Where a flat three-core lead leaves a small servo, something has to close the opening to dust and grease and keep the lead from bending sharply at the wall. The lead is 3.9 × 1.3 mm; the opening is a notch 6.0 mm wide and 3.0 mm deep in an end wall 0.97 mm thick, open at the top until the next case piece closes it, and the lead's centre lies 1.5 mm below that seam. Outside, 5 mm of length and 9 mm of width are free, the servo works indoors up to 35 °C with lithium grease inside, and 200,000 are needed a year.

Sealing and bending both ask for something soft, and the grease asks for a rubber that resists oil, so I use NBR. It is pressed between two halves round a flat blade, which forms the slot for the lead.

The neck is 6.3 × 3.3 mm, 0.3 mm over the notch each way, so closing the case squeezes it tight. It is 1.09 mm long, about 0.06 mm more than the wall at each end.

Flanges of 7.8 × 4.0 mm lie on both sides and keep it from being pulled through. The inner one is 0.9 mm thick. The outer one runs into a boot that tapers to 5.8 × 3.0 mm over 4 mm, so its stiffness falls away from the wall and the lead bends gradually.

The slot is 3.8 × 1.15 mm, slightly smaller than the lead, so it grips all round.

CAD program (FreeCAD, mm):

```python
"""Grommet. Along z from the inside of the end wall outward."""

from math import radians, tan

import FreeCAD as App
import Part
from FreeCAD import Vector

LENGTH = 40.5
DRAFT = 0.5  # on walls that are otherwise square
LOWER_SEAM = 5.0
UPPER_SEAM = 26.0
ROOM_L = 38.2
LIP_PLAY = 0.06
GROMMET_NECK, GROMMET_FLANGE, GROMMET_TIP = (6.0, 3.0), (7.8, 4.0), (5.8, 3.0)
GROMMET_FLANGE_T, GROMMET_BOOT_L, GROMMET_R = 0.9, 4.0, 0.6
GROMMET_SQUEEZE, GROMMET_BORE = 0.3, (3.8, 1.15)  # squeezed in its notch, and tight on the lead
LEAN = tan(radians(DRAFT))
COVER_L = LENGTH - 2 * LEAN * (UPPER_SEAM - LOWER_SEAM)


def rounded_rectangle(length, width, radius, z):
    x, y = length / 2, width / 2
    cx, cy = x - radius, y - radius
    up = Vector(0, 0, 1)
    return Part.Wire([
        Part.makeCircle(radius, Vector(cx, cy, z), up, 0, 90),
        Part.makeLine(Vector(cx, y, z), Vector(-cx, y, z)),
        Part.makeCircle(radius, Vector(-cx, cy, z), up, 90, 180),
        Part.makeLine(Vector(-x, cy, z), Vector(-x, -cy, z)),
        Part.makeCircle(radius, Vector(-cx, -cy, z), up, 180, 270),
        Part.makeLine(Vector(-cx, -y, z), Vector(cx, -y, z)),
        Part.makeCircle(radius, Vector(cx, -cy, z), up, 270, 360),
        Part.makeLine(Vector(x, -cy, z), Vector(x, cy, z)),
    ])


def slot(length, width, z):
    r = width / 2
    c = length / 2 - r
    return Part.Wire([
        Part.makeLine(Vector(-c, -r, z), Vector(c, -r, z)),
        Part.Arc(Vector(c, -r, z), Vector(c + r, 0, z), Vector(c, r, z)).toShape(),
        Part.makeLine(Vector(c, r, z), Vector(-c, r, z)),
        Part.Arc(Vector(-c, r, z), Vector(-c - r, 0, z), Vector(-c, -r, z)).toShape(),
    ])


wall_t = (COVER_L - ROOM_L) / 2 + LIP_PLAY

flange = Part.Face(
    rounded_rectangle(*GROMMET_FLANGE, GROMMET_R, -LIP_PLAY - GROMMET_FLANGE_T)
).extrude(Vector(0, 0, GROMMET_FLANGE_T))

neck_l, neck_w = (size + GROMMET_SQUEEZE for size in GROMMET_NECK)
neck = Part.makeBox(neck_l, neck_w, wall_t + LIP_PLAY, Vector(-neck_l / 2, -neck_w / 2, -LIP_PLAY))

boot = Part.makeLoft([
    rounded_rectangle(*GROMMET_FLANGE, GROMMET_R, wall_t),
    rounded_rectangle(*GROMMET_TIP, GROMMET_R, wall_t + GROMMET_BOOT_L),
], True, True)

bore = Part.Face(slot(*GROMMET_BORE, -2 * GROMMET_BOOT_L)).extrude(Vector(0, 0, 4 * GROMMET_BOOT_L))

grommet = flange.multiFuse([neck, boot]).cut(bore)

result = grommet
Part.show(result)
```
